Two pulsed refrigerant valves and a suction accumulator, about 9 N together, need one support on the steel deck of a chiller, where cold pipes may drip. Taking the deck's top, the valves' flat rear faces and the midpoint between the valves as datums, each valve has an M4 thread 102 mm up and 52 mm to either side; the deck has M4 nuts 15 mm behind the faces and 48 mm to either side; the accumulator's clip is screwed on from behind, 64 mm up and 33 mm to the left; and a cable tie is needed 128 mm up and 30 mm to the right. An insulated hose passes 138 mm above the deck, an insulated pipe rises through it from 25 mm behind the valve faces, and 1,500 sets are built a year.

All the fixings lie on one upright plane and one level one, so a single fold in 2 mm galvanised sheet does the job. The zinc copes with drips without paint.

- The upright is 124 mm wide, which leaves 10 mm beyond each valve screw. At 131 mm tall it passes 7 mm under the hose.
- The foot runs 23 mm back and stops 2 mm short of the insulated pipe.
- Thickness is for stiffness, since the valves hang on brazed lines. A 9 N fore-and-aft push at valve height bends the upright 9 × 102³ / (3 × 205,000 × 83) = 0.2 mm; in 1.2 mm sheet it would be 0.9 mm. The foot, held by screws 15 mm behind the valve faces, bends too and adds up to 0.1 mm at that height, and the deck's own give comes on top.
- The valve and foot holes are 4.5 mm, so M4 screws have play to meet pipes that are already brazed.
- A clinch nut takes the accumulator's clip screw, because the valves crowd the front.
- The cable tie loops through one hole and over the top edge.

The model, in build123d:

```python
"""Valve bracket, in the chiller's coordinates: X to the right, Y to the back, Z up.

The deck's top is at Z 276, the valves' rear faces are at Y 517 and the midpoint between the valves is at X -30.
"""

from build123d import *

X, Y, Z = Vector(1, 0, 0), Vector(0, 1, 0), Vector(0, 0, 1)
CUT = Mode.SUBTRACT
BOTH = (-1, 1)
D = 592
FLOOR = 22
T, T_HEAVY = 1.2, 2  # sheet; each inside bend radius is one thickness
CLEAR_M4 = 4.5
NUT_HOLE = 5.4
BULKHEAD_Y = 32
CASE_Y, REAR_Y = BULKHEAD_Y - T, D - T - 0.8
ROOM_Y1 = REAR_Y - T
BASE_Z = FLOOR + T_HEAVY
STUD_X = 114
FIN_PITCH = 2
FINS = 85
COIL_X = -5
COIL_W = FINS * FIN_PITCH
SHROUD_Y = 150
FAN = Vector(COIL_X, SHROUD_Y + T, 180)
FAN_HOLES = 152
CLIP_ARM = 9
FEED_TEE = Vector(-30, 502, 350)
VALVE_OUT = 52
YOKE = 15
YOKE_Z = 28
BYPASS, VALVE = (FEED_TEE + X * s * VALVE_OUT for s in BOTH)
ACCUMULATOR = Vector(-22, 553, 302)
ACCUMULATOR_D = 52
EVAPORATOR = Vector(30, 433, 371)
EVAPORATOR_SIZE = (74, 156, 55)
DECK_Z = 276
FOAM = 6
TANK, TANK_SIZE = Vector(17.5, 297, DECK_Z + FOAM), (136, 152, 156)
PUMP = Vector(-26, 290, 126)
VALVE_TIE = FEED_TEE + (30, YOKE - 2.5, 54)
TIE_BAR = 9  # a cable tie goes round the bar between two holes, or between a hole and the edge


def at(point, axis=Z, across=None):
    return Plane(Vector(point), x_dir=across, z_dir=axis).location


def pattern(place, dx, dy, nx=2, ny=2):
    return [place * spot for spot in GridLocations(dx, dy, nx, ny).local_locations]


def behind(screws, grip=2 * T, side=0):
    """The seats of the clinch nuts that take these screws, or those of one side."""
    return [place * at(Z * -grip, -Z) for place in screws if place.position.X * side >= 0]


BULKHEAD_SCREWS = [at((s * 65, BULKHEAD_Y, 35), -Y) for s in BOTH]
REAR_SCREWS = [at((s * 85, REAR_Y, 35), Y) for s in BOTH]
COIL_SCREW_X = [COIL_X + s * (COIL_W / 2 + 12) for s in BOTH]
COIL_FRONT, COIL_REAR = ([at((x, y, z), way) for z in (70, 200, 330) for x in COIL_SCREW_X] for y, way in ((BULKHEAD_Y, -Y), (FAN.Y, Y)))
COIL_FOOT = [at((x, y, FLOOR), -Z) for x in COIL_SCREW_X for y in (68, 112)]
SIDE_FRONT, SIDE_REAR = ([at((s * STUD_X, y, z), way) for s in BOTH for z in (58, 250, top)] for y, way, top in ((CASE_Y, -Y, 345), (D, Y, 440)))
COVER_SCREWS = [at((s * 70, REAR_Y + T, 469), Y) for s in BOTH]
DECK_FRONT, DECK_REAR = ([at((x, y, DECK_Z + 10), Y) for x in (-60, 50)] for y in (FAN.Y + T, REAR_Y))
FAN_SCREWS = pattern(at(FAN + Y * 5, Y), FAN_HOLES, FAN_HOLES)
HOLD_DOWNS = [at((0, TANK.Y + s * (TANK_SIZE[1] / 2 + FOAM), DECK_Z), Z, Y * s) for s in BOTH]
HOLD_DOWN_HOLES = pattern(at((11, 0, T)), 0, 24, 1)
HOLD_DOWN_SCREWS = [place * hole for place in HOLD_DOWNS for hole in HOLD_DOWN_HOLES]
BRACKET_X, VALVE_PLATE = EVAPORATOR.X + EVAPORATOR_SIZE[2] + FOAM + T_HEAVY, FEED_TEE.Y + YOKE
BRACKET_SCREWS = pattern(at((BRACKET_X - 15, EVAPORATOR.Y, DECK_Z - T), -Z, Y), 44, 0, 2, 1)
VALVE_FEET = pattern(at((FEED_TEE.X, VALVE_PLATE + 15, DECK_Z + T_HEAVY)), 96, 0, 2, 1)
VALVE_SCREWS = [at(p + (0, YOKE + T_HEAVY, YOKE_Z), Y) for p in (BYPASS, VALVE)]
ACCUMULATOR_CLIP = at((ACCUMULATOR.X - ACCUMULATOR_D / 2 - FOAM - CLIP_ARM, VALVE_PLATE + T_HEAVY, 340), Y, X)
PUMP_FEET = pattern(at((PUMP.X, PUMP.Y, BASE_Z + T_HEAVY)), 138, 80)
NUTS = {
    "Base": behind(BULKHEAD_SCREWS + REAR_SCREWS, T + T_HEAVY) + behind(PUMP_FEET, 2 * T_HEAVY),
    "Bulkhead": behind(SIDE_FRONT),
    "Rear panel": behind(SIDE_REAR, D - ROOM_Y1) + behind(COVER_SCREWS),
    "Fan shroud": behind(FAN_SCREWS, 5 + T) + behind(DECK_FRONT),
    "Deck": behind(DECK_REAR + HOLD_DOWN_SCREWS) + behind(VALVE_FEET, T + T_HEAVY),
    "Evaporator bracket": behind(BRACKET_SCREWS, T + T_HEAVY),
    "Valve bracket": behind([ACCUMULATOR_CLIP], T_HEAVY),
    **{f"{hand} end plate": behind(COIL_FRONT + COIL_REAR, side=s) + behind(COIL_FOOT, T + T_HEAVY, s) for hand, s in (("Left", -1), ("Right", 1))},
}


def holes(places, d):
    with Locations(*places):
        Cylinder(d / 2, 12, mode=CUT)


def strip(points, plane, width, t=T):
    """A folded strip: one face runs through the points, and the metal lies to their left."""
    points = [Vector(p) for p in points]
    ways = [(b - a).normalized() for a, b in zip(points, points[1:])]
    turns = list(zip(ways[:1] + ways, ways + ways[-1:]))
    back = [p + Z.cross(a + b) * (t / (1 + a.dot(b))) for p, (a, b) in zip(points, turns)]
    with BuildSketch(plane) as section:
        Polygon(*points, *reversed(back), align=None)
        for p, q, (a, b) in list(zip(points, back, turns))[1:-1]:
            for corner, r in zip((p, q) if a.cross(b).Z > 0 else (q, p), (2 * t, t)):
                fillet(section.vertices().sort_by_distance(corner)[0], r)
    extrude(section.sketch, width / 2, both=True)


section = [(VALVE_PLATE, VALVE_TIE.Z + 3), (VALVE_PLATE, DECK_Z), (VALVE_PLATE + 23, DECK_Z)]
with BuildPart() as bracket:
    strip(section, Plane.YZ.offset(FEED_TEE.X), 2 * VALVE_OUT + 20, T_HEAVY)
    holes(VALVE_FEET + VALVE_SCREWS + [at(VALVE_TIE - Z * TIE_BAR / 2, Y)], CLEAR_M4)
    holes(NUTS["Valve bracket"], NUT_HOLE)

result = bracket.part
```
